Installers switch an 80 A breaker with this handle, pushing up to 60 N at 56 mm from its pivot, 10,000 times; 100,000 a year. From the pivot with the handle upright, x toward the load end, it sits on a steel lever's flat bridge, 33.5 mm out, 1.5 mm thick and reaching from x -10.5 to 4.5, which has 2.3 mm holes at x 0.6, 5 mm either side of centre, and spring hooks that leave 15.1 mm between them. It swings from 18° toward the line end to 18.5° toward the load end, in a cover with room 18.8 mm wide and 40.9 mm in radius under a slot 14.8 mm wide from x -18.5 to 17.8; the handle must keep this slot shut, and its tip within 71 mm.

The handle separates the hand from a steel lever and takes 10,000 pushes, so it is injection moulded in flame-retardant PA6-GF30, which is stiff and insulates.

Its saddle is 14.6 mm wide, to fit between the spring hooks. Two 2.2 mm tapping screws from below hold the handle down. They have 0.05 mm play in their holes, so they take the push before the lips, which reach 1.4 mm down over both ends of the bridge with 0.15 mm play. A push toward the load end also tips the handle over the bridge's end, 3.9 mm from the screws, and pulls each with 60 x 22.5 / 3.9 / 2 = 173 N. Over 4.7 mm of full thread that is 173 / (π x 2.2 x 4.7) = 5 MPa of shear in the plastic, which it bears easily. 

The skirt, 1.6 mm thick at 40.5 mm radius, runs 0.4 mm under the cover. It extends about 46° to the line side and 44° to the load side, so at either end of the swing it still reaches past the slot's edge.

The grip tapers from 8.6 mm thick at the skirt to 5.9 mm at the tip, 59.6 mm from the pivot. Its middle is cored from below, which leaves 2 mm walls on the pushed faces. The load acts 15.5 mm above the skirt: 60 x 15.5 / 160 mm³ = 6 MPa.

CAD program (build123d, mm):

```python
"""Handle."""

from build123d import *

V = Vector  # a point of the side view, (x, z)
PLAN, SIDE, END = Plane.XY, Plane.XZ, Plane.YZ
BOTH = (-1, 1)
DRAFT = 0.5
SHEET = 1.52
LENGTH = 140
ANCHOR = 32
LEVER_X = (-10.5, 4.5)
SKIRT_R = 40.5
SKIRT_T = 1.6
SKIRT_END = 44.4
GRIP_W = 14
GRIP_TOP = 59.6
HANDLE_SCREWS = [(0.6, s * 5) for s in BOTH]


def turned(point, angle, about=V(0, 0)):
    return about + (point - about).rotate(Axis.Z, -angle)


def outline(*corners):
    """A face from corners: a point, (x, y), (x, y, radius) or (point, radius)."""
    corners = [(c.X, c.Y) if isinstance(c, V) else (c[0].X, c[0].Y, c[1]) if isinstance(c[0], V) else c for c in corners]
    with BuildSketch() as face:
        Polygon(*[c[:2] for c in corners], align=None)
        for x, y, radius in (c for c in corners if len(c) == 3 and c[2]):
            fillet(face.vertices().sort_by_distance((x, y, 0))[0], radius)
    return face.sketch


def rect(x0, x1, y0, y1, radius=0):
    return outline((x0, y0, radius), (x1, y0, radius), (x1, y1, radius), (x0, y1, radius))


def band(x0, x1, y, width, radius=0):
    return rect(x0, x1, y - width / 2, y + width / 2, radius)


def discs(d, *centres):
    with BuildSketch() as face:
        with Locations(*centres or [(0, 0)]):
            Circle(d / 2)
    return face.sketch


def prism(sketch, start, end, plane=PLAN, draft=DRAFT):
    """The sketch drawn out along the plane's normal; it narrows from start to end."""
    solids = [Solid.extrude(face, (0, 0, abs(end - start))) for face in sketch.faces()]
    if draft:
        solids = [s.draft(s.faces().sort_by(Axis.Z)[1:-1], PLAN, draft) for s in solids]
    return [plane.offset(start) * (s if end > start else s.mirror(PLAN)) for s in solids]


def pad(*sizes, mode=Mode.ADD, **options):
    add(prism(*sizes, **options), mode=mode)


def pocket(*sizes, **options):
    pad(*sizes, mode=Mode.SUBTRACT, **options)


def slab(sketch, thickness=2 * LENGTH, plane=SIDE, mode=Mode.ADD):
    pad(sketch, -thickness / 2, thickness / 2, plane, 0, mode=mode)


def trim(sketch, plane=SIDE):
    slab(sketch, plane=plane, mode=Mode.INTERSECT)


seat, under, (x0, x1) = ANCHOR + SHEET, SKIRT_R - SKIRT_T, LEVER_X
taper = prism(outline((-2.8, seat), (-1, GRIP_TOP), (1, GRIP_TOP), (2.8, seat)), -GRIP_W, GRIP_W, SIDE, 0)[0]  # the grip is cored from below
with BuildPart() as grip:
    slab(outline((-4.4, under), (-2.95, GRIP_TOP, 1.2), (0, GRIP_TOP - 0.4, 6), (2.95, GRIP_TOP, 1.2), (4.4, under)))
    trim(outline((-GRIP_W / 2 - 0.1, under), (0.3 - GRIP_W / 2, GRIP_TOP, 1), (GRIP_W / 2 - 0.3, GRIP_TOP, 1), (GRIP_W / 2 + 0.1, under)), END)
with BuildPart() as handle:
    slab(discs(2 * SKIRT_R) - discs(2 * under), 18)
    pad(band(x0 - 1.6, x1 + 1.6, 0, GRIP_W + 0.6), under + 0.3, ANCHOR + 0.1)  # saddle
    trim(discs(2 * SKIRT_R) & outline((-29.2, 26.6), (20, 26.6), *[turned(V(0, r), SKIRT_END) for r in (under - 1, 2 * SKIRT_R)], (-29.2, GRIP_TOP)))
    add(grip.part)
    pocket(band(x0 - 0.15, x1 + 0.15, 0, 2 * GRIP_W), ANCHOR, seat, draft=0)
    add(prism(band(-3, 3, 0, 6), seat, GRIP_TOP - 2.5)[0] & taper, mode=Mode.SUBTRACT)
    pocket(band(x0 + 1, -4.2, 0, 11), seat, under - 1.2)
    pocket(discs(1.7, *HANDLE_SCREWS), seat, seat + 7.2, draft=0)

result = handle.part
```
